We need the first driven wheel of a servo gearbox, turning at up to 3,150 rpm in grease. Heights are from the deck, on the wheel's own axis.

It meshes with a motor pinion 8.85 away: 9 teeth, module 0.3, 20 degrees, shift +0.45, thinned by 0.015, standing from 1.3 below the deck to 1.7 above. Aim for 0.06 backlash.

It drives a hardened pinion (60 HRC) on the same axis: 13 teeth, module 0.3, 20 degrees, shift +0.7, thinned by 0.015. From 0.2 to 1.4 above the deck these teeth are turned down to 4.3 across; above that they are full height.

The wheel passes through a housing slot 15.6 across and 1.8 high, and another gear turns 1.75 above the deck. The hardened pinion can rise by 0.15. Stall puts 13 N on the teeth, or 0.1 N m. The working load is a third of that, and the controller falls back to it after 0.6 s of stall. Quantity: 20,000 a year.

The centre distance gives the tooth count: 2 x 8.85 / 0.3 = 59, less 9, is 50. A shift of -0.45 balances the pinion's and keeps the centres standard. The tips come to 15.33, inside the 15.6 slot. Thinning the teeth by 0.045 makes up the backlash.

The width is 1.2, the length of the shortened teeth. With the pinion fully raised, 0.2 remains to the gear above.

The wheel needs no case-hardening. At the working load of 4.3 N its flanks carry 600 MPa, and steel of 30 HRC bears 770 lastingly. The 13 N of stall brings 1,030, which is allowed for short spells only: their limit is about 1.6 x 770 = 1,230. I use 42CrMo4, tempered to about 30 HRC, then turned, ground to width, broached and hobbed. That also leaves it softer than the pinion, so it can be pressed on cold. The broached hole copies the pinion's teeth, 0.01 tight on every flank, and a 0.2 chamfer on the 3.7 pilot leads it on.

CAD program (CadQuery, mm):

```python
"""Wheel 1. Its lower face is at z = 0, which is 0.2 above the deck, and the pinion enters from above."""

import math
import cadquery as cq

LEAD_IN = 0.2


class Gear:
    def __init__(self, module, teeth, shift, angle, backlash, topped=0, filled=0):
        self.module = module
        self.teeth = teeth
        self.shift = shift
        self.angle = angle
        self.backlash = backlash
        self.topped = topped
        self.filled = filled


WHEEL_1 = Gear(0.3, 50, -0.45, 20, 0.045)
PINION_1 = Gear(0.3, 13, 0.7, 20, 0.015, 0.15)


def tip_d(gear):
    return gear.module * (gear.teeth + 2 + 2 * gear.shift - 2 * gear.topped)


def root_d(gear):
    return gear.module * (gear.teeth - 2.5 + 2 * gear.shift + 2 * gear.filled)


WHEEL_1_W = 1.2
STUB_1 = 4.3
PILOT_1 = 3.7
STUB_PRESS = 0.01


def polar(radius, degrees):
    return radius * math.cos(math.radians(degrees)), radius * math.sin(math.radians(degrees))


def lead_in(d, z, into, size):
    """The cone that chamfers the mouth of a bore that goes up (into = 1) or down (-1) from a face at z."""
    section = [(0, z), (d / 2 + size, z), (d / 2, z + into * size), (0, z + into * size)]
    return cq.Workplane("XZ").polyline(section).close().revolve(360, (0, 0, 0), (0, 1, 0))


def half_tooth(gear, radius):
    """Half the angle of an involute tooth at a radius, in degrees."""
    pressure = math.radians(gear.angle)
    pitch_r = gear.module * gear.teeth / 2
    thickness = gear.module * (math.pi / 2 + 2 * gear.shift * math.tan(pressure)) - gear.backlash
    roll = math.acos(min(1, pitch_r * math.cos(pressure) / radius))
    return math.degrees(thickness / (2 * pitch_r) + math.tan(pressure) - pressure - math.tan(roll) + roll)


def teeth(gear):
    """A spur gear's outline, with one tooth on +x."""
    root, tip = root_d(gear) / 2, tip_d(gear) / 2
    start = max(root, gear.module * gear.teeth / 2 * math.cos(math.radians(gear.angle)))
    pitch = 360 / gear.teeth
    foot = half_tooth(gear, root)
    plan = cq.Workplane("XY").moveTo(*polar(root, -foot))
    for at in (k * pitch for k in range(gear.teeth)):
        rising, falling = (
            [polar(r, at + side * half_tooth(gear, r)) for r in (start, (start + tip) / 2, tip)]
            for side in (-1, 1)
        )
        if start > root:
            plan = plan.lineTo(*rising[0])
        plan = (
            plan.threePointArc(rising[1], rising[2])
            .threePointArc(polar(tip, at), falling[2])
            .threePointArc(falling[1], falling[0])
        )
        if start > root:
            plan = plan.lineTo(*polar(root, at + foot))
        plan = plan.threePointArc(polar(root, at + pitch / 2), polar(root, at + pitch - foot))
    return plan.close()


def socket_points(gear, pilot_d, outer_d, play):
    """The outline of the broach whose hole takes a gear's teeth between two diameters, with play all round."""
    radii = (pilot_d / 2, (pilot_d + outer_d) / 4, outer_d / 2 + play)
    flank = [(r, half_tooth(gear, r) + math.degrees(play / r)) for r in radii]
    tooth = [(r, -a) for r, a in flank] + flank[::-1]
    return [polar(r, k * 360 / gear.teeth + a) for k in range(gear.teeth) for r, a in tooth]


SOCKET_1 = socket_points(PINION_1, PILOT_1, STUB_1, -STUB_PRESS)

socket = cq.Workplane("XY").polyline(SOCKET_1).close().extrude(WHEEL_1_W)

result = (
    teeth(WHEEL_1)
    .extrude(WHEEL_1_W)
    .cut(socket)
    .cut(lead_in(PILOT_1, WHEEL_1_W, -1, LEAD_IN))
)
```
